- Sits between a rover's main control board and the plywood panel that carries it.
- The board is 110 x 80 x 1.6 mm, with corners of 4 mm radius and four 3.2 mm holes on a 100 x 70 pattern round its middle.
- Soldered pins stick out under the board and carry 25.6 V. They must touch nothing, and damp plywood must not come near them.
- The panel is 12 mm thick, with pilot holes on the same pattern. The same four screws, 2.9 x 19, hold board and tray; their points must not come out below.
- Vibration from rough ground.
- 3 a year.

At three a year a mould makes no sense, and PA12 printed from powder insulates, stands vibration and needs no tooling. It also needs no supports, so the posts and floor come out in one piece.

The tray has the board's own outline, 110 x 80 mm with 4 mm corners, so no pin can reach the plywood past its edge. A 1.5 mm floor separates the two. It runs right across, since nothing has to pass through it. Over a 28 mm opening in the middle, air alone would part the pins from the wood, and the tray would fail to keep damp plywood away from them there.

Four round posts, 8 mm across, stand on the 100 x 70 pattern and carry the board 7 mm above the panel. That leaves 5.5 mm of air over the floor for the pins. The height also suits the screws: 19 less 1.6 of board and 7 of post leaves 10.4 mm in the 12 mm panel, a good hold that doesn't break through.

The posts have plain 3.4 mm holes, so the screws bite only in the wood and clamp board and tray together.

The part in build123d (millimetres):

```python
"""Control board tray."""

from build123d import *

CLEAR = {3: 3.4, 4: 4.5, 5: 5.5, 6: 6.6, 8: 9, 10: 11, 14: 15.5}  # clearance holes
CONTROL_TRAY_H = 7
TRAY_FLOOR = 1.5
TRAY_BOSS = 8
CONTROL_BOARD, CONTROL_HOLES = (110, 80), (100, 70)
BOARD_R = 4
UP = (Align.CENTER, Align.CENTER, Align.MIN)
size = CONTROL_BOARD
holes = CONTROL_HOLES
height = CONTROL_TRAY_H

with BuildPart() as tray:
    with BuildSketch():
        RectangleRounded(*size, BOARD_R)
    extrude(amount=TRAY_FLOOR)  # unbroken, between the live pins and the plywood
    with GridLocations(*holes, 2, 2):
        Cylinder(TRAY_BOSS / 2, height, align=UP)
        Hole(CLEAR[3] / 2)

result = tray.part
```
